Two springs store the energy that closes our circuit breaker. This lever is pushed back to charge them, then passes their energy to a toggle. Quantity: 3,000 a year.

Positions are (rearward, up) in mm from its 11.9 mm pivot shaft, springs released.

- (62, 12): a 10 mm pin, fixed in the lever, takes a spring on each side. Charged, they push it up with about 1900 N together, by estimate.
- (7, -45.5): an 8 mm axle turns in the lever, with a roller at each end. Twin cams, 9 mm apart, press on these and swing the lever 31 degrees down.
- (49.3, 38.6): centre of the toggle's roller, 14 mm in diameter and 8 mm wide, where the lever leaves it after lifting it on a face that slopes up at 32 degrees.
- (59.6, 39.1): a link's 16 mm eye, in the lever's own plane. The link runs rearward from it to a pin at (110, 31.3). Keep clear of both.
- (28, 7): a fixed 4 mm pin works the "charged" flag.

Every closing ends in a blow.

All the forces lie in one plane, so the lever can be a flat plate. I laser-cut it from 8 mm 16MnCr5 and case-harden it: the toggle's roller needs a hard track, and the core stays tough for the blow. Pivot bore, cam axle's bore and spring pin's seat are ground afterwards.

- **Thickness:** 8 mm matches the toggle's roller and passes between the cams with 0.5 mm on each side.
- **Cam arm:** it tapers from 22 to 15 mm. Charged, the springs turn the lever with 1900 N x 52 mm = 99 N m. Across the pivot bore that gives 99,000/541 = 183 MPa.
- **Nose:** a straight edge at 32 degrees lifts the roller, and an 8 mm radius ends it where the roller leaves.
- **Scoop:** the nose would run into the link and its eye, so a hollow of 8.5 mm radius round the eye, carried on along the link, clears both by 0.5 mm.
- **Web:** solid plate joins nose, spring pin and pivot, so the springs' push reaches the nose directly.
- **Inner corners:** all five have a 5 mm radius. The one between web and cam arm is in tension at every blow, and if it were sharp, a crack could start there in the hard case.

The model, in FreeCAD:

```python
"""Drive lever."""

import math
import FreeCAD as App
import Part
from FreeCAD import Vector


def polar(centre, radius, angle):
    return centre[0] + radius * math.cos(math.radians(angle)), centre[1] + radius * math.sin(math.radians(angle))


def bearing(start, end):
    return math.degrees(math.atan2(end[1] - start[1], end[0] - start[0]))


def knee(a, length_a, b, length_b, hand):
    """Where two links from a and b meet; hand 1 is to the left of the line from a to b."""
    span = math.dist(a, b)
    return polar(a, length_a, bearing(a, b) + hand * math.degrees(math.acos((length_a**2 + span**2 - length_b**2) / (2 * length_a * span))))


ZERO = (0, 0)
SPLIT_Y = 172
CAGE_PIVOT = (SPLIT_Y, 110)
CAGE_LINK = (-16, 104)
POLE_LINK = 51
MAIN, ARM, ARM_OPEN = (84, 249), 34, -94
PIVOT_D = 12
ARM_PIN = polar(MAIN, ARM, ARM_OPEN)
TRIP_PIVOT = (50, 232)
TRIP_ARM = 30
TOGGLE_FOOT_SET = polar(TRIP_PIVOT, TRIP_ARM, 244)
TOGGLE, OVER_CENTRE, KNEE_R = 35.5, 1.5, 7
ARM_PIN_CLOSED = knee(MAIN, ARM, TOGGLE_FOOT_SET, 2 * math.sqrt(TOGGLE**2 - OVER_CENTRE**2), 1)
KNEE_CLOSED = knee(TOGGLE_FOOT_SET, TOGGLE, ARM_PIN_CLOSED, TOGGLE, 1)
DRIVE_PIVOT = (22, 176)
NOSE_SLOPE = 32
NOSE_TOP = polar(KNEE_CLOSED, 0.8, NOSE_SLOPE - 90)  # the knee's centre where the lever leaves it
CAGE_PIN = knee(CAGE_PIVOT, math.hypot(*CAGE_LINK), ARM_PIN, POLE_LINK, -1)
CHARGE = (50, 130)
CAM_BASE = 13
ROLLER_R = 8
CAM_ROLLER = knee(DRIVE_PIVOT, 46, CHARGE, CAM_BASE + ROLLER_R, -1)
SPRING_PIN = (84, 188)
FLAG_PIN = (50, 183)


def from_pivot(point, pivot):
    return point[0] - pivot[0], point[1] - pivot[1]


def at(point):
    """A point of the profile, on the lever's face at x = -4."""
    return Vector(-4, point[0], point[1])


def outline(*points):
    """A polygon, 8 thick."""
    corners = [at(p) for p in points]
    return Part.Face(Part.makePolygon(corners + corners[:1])).extrude(Vector(8, 0, 0))


def disc(d, centre):
    return Part.makeCylinder(d / 2, 8, at(centre), Vector(1, 0, 0))


def link(a, b, radius_a, radius_b=None):
    """Two circles and their tangents, 8 thick: a link, an arm or a slot."""
    radius_b = radius_b or radius_a
    way, spread = bearing(a, b), math.degrees(math.acos((radius_a - radius_b) / math.dist(a, b)))
    a1, a2, a3 = [at(polar(a, radius_a, way + k)) for k in (spread, 180, -spread)]
    b1, b2, b3 = [at(polar(b, radius_b, way + k)) for k in (-spread, 0, spread)]
    wire = Part.Wire([
        Part.Arc(a1, a2, a3).toShape(),
        Part.LineSegment(a3, b1).toShape(),
        Part.Arc(b1, b2, b3).toShape(),
        Part.LineSegment(b3, a1).toShape(),
    ])
    return Part.Face(wire).extrude(Vector(8, 0, 0))


nose, spring, roller, pin = (from_pivot(p, DRIVE_PIVOT) for p in (polar(NOSE_TOP, KNEE_R + 8, NOSE_SLOPE - 90), SPRING_PIN, CAM_ROLLER, FLAG_PIN))
edge = nose[1] * math.cos(math.radians(NOSE_SLOPE)) - nose[0] * math.sin(math.radians(NOSE_SLOPE))

lever = link(polar(ZERO, edge, NOSE_SLOPE + 90), nose, 8).multiFuse([
    link(ZERO, spring, 6, 10),
    link(nose, spring, 8, 10),
    link(ZERO, roller, 11, 7.5),
    outline(ZERO, (8, -24), (22, -10), (62, 3), spring),
]).removeSplitter()

# Round the inner corners, found by their rough places: a crack could start in a sharp one
inner_corners = [(12.5, -19.5), (22, -10), (56.5, 1.2), (18.3, 11), (7.4, 8.1)]
lever = lever.makeFillet(5, [min(lever.Edges, key=lambda e: (e.CenterOfMass - Vector(0, *corner)).Length) for corner in inner_corners])

for tool in (
    disc(PIVOT_D, ZERO),
    disc(10, spring),
    disc(8.1, roller),
    disc(4, pin),
    link(from_pivot(ARM_PIN, DRIVE_PIVOT), from_pivot(CAGE_PIN, DRIVE_PIVOT), 8.5),
):
    lever = lever.cut(tool)

result = lever.removeSplitter()
Part.show(result)
```
